An electronics box rides on the moving column of a robot. Design the plate that forms its bottom and carries it on the column.

Coordinates are from the box's centre:
- The casting offers four bosses, 26 mm across, with M8 threads at (−107, −50), (−107, 30), (110, −79) and (110, 143). All lie in one plane.
- The box's wall is a steel frame, 180 x 140 mm outside and 4 mm thick, welded on centrally.
- Inside, a circuit board stands on M3 posts at (±63, ±50) and (±17, 20), and the lid on M5 posts at (±76, ±56). The posts' studs are 6 mm long.
- The rest of the box and its contents weigh about 3 kg and are shaken with every move.
- The inside must stay dust- and splash-proof.
- 600 plates a year.

The four bosses do not form a rectangle, so the plate's outline simply runs round them and the box: five corners, each rounded to 12 mm, with one slanted edge toward the far boss. The screw holes' centres keep 14 mm or more from the rim. They also lie outside the wall, so the M8 screws can be reached with the box closed and need no seals.

It is mild steel, as the wall is welded to it, and laser-cut because the shape is flat and irregular. At 6 mm it gives the M3 and M5 studs thread over their whole length without nuts underneath. It also stays stiff out to the far boss.

The threads are cut after the wall is welded on, so the weld's heat cannot pull the post pattern out of place. Painting follows, with the threads plugged.

The ten post threads run right through the floor inside the wall, and with dry studs water would creep up them. The posts' studs are therefore set in sealing threadlocker, which also holds them against the shaking. They go in after painting, once the threads are cleaned of cutting oil. The wall's weld is a fillet that runs all round its outside without a gap, as stitches would let water in under the wall.

CAD program (FreeCAD, mm):

```python
"""Box floor."""

import FreeCAD as App
import Part
from FreeCAD import Vector


def corners(dx, dy, x=0, y=0):
    return tuple((x + i * dx / 2, y + j * dy / 2) for i, j in ((1, 1), (-1, 1), (-1, -1), (1, -1)))


CLEAR = {3: 3.4, 4: 4.5, 5: 5.5, 6: 6.6, 8: 9, 10: 11, 12: 13.5, 16: 17.5, 24: 26}

BOX_AT, BOX_FEET = (-445, -35, 698), ((-552, -85), (-552, -5), (-335, -114), (-335, 108))
BOARD_HOLES, LID_POSTS = (*corners(126, 100), (-17, 20), (17, 20)), corners(152, 112)
BOX_SCREWS = tuple((x - BOX_AT[0], y - BOX_AT[1]) for x, y in BOX_FEET)
THICKNESS, CORNER_R = 6, 12
OUTLINE = ((125, 158), (70, 158), (-122, 76), (-122, -93), (125, -93))


def spun(profile):
    """A closed (r, z) profile revolved about z."""
    points = [Vector(r, 0, z) for r, z in profile]
    face = Part.Face(Part.makePolygon(points + points[:1]))
    return face.revolve(Vector(0, 0, 0), Vector(0, 0, 1), 360)


def tapped(spots, d):
    """Cutters for tapped through holes with chamfered mouths on top."""
    r = d / 2
    tool = spun([(0, THICKNESS), (r + 0.3, THICKNESS), (r, THICKNESS - 0.3), (r, -1), (0, -1)])
    return [tool.translated(Vector(x, y, 0)) for x, y in spots]


def blank():
    """The sheet with its rounded corners and screw holes."""
    points = [Vector(x, y, 0) for x, y in OUTLINE]
    plate = Part.Face(Part.makePolygon(points + points[:1])).extrude(Vector(0, 0, THICKNESS))
    upright = [e for e in plate.Edges if abs(e.CenterOfMass.z - THICKNESS / 2) < 1e-6]
    plate = plate.makeFillet(CORNER_R, upright)
    return plate.cut([Part.makeCylinder(CLEAR[8] / 2, THICKNESS + 2, Vector(x, y, -1)) for x, y in BOX_SCREWS])


# The wall is welded on all round, without a gap; the posts' studs are set in sealing threadlocker, as their threads run through
floor = blank().cut(tapped(BOARD_HOLES, 3) + tapped(LID_POSTS, 5))

result = floor
Part.show(result)
```
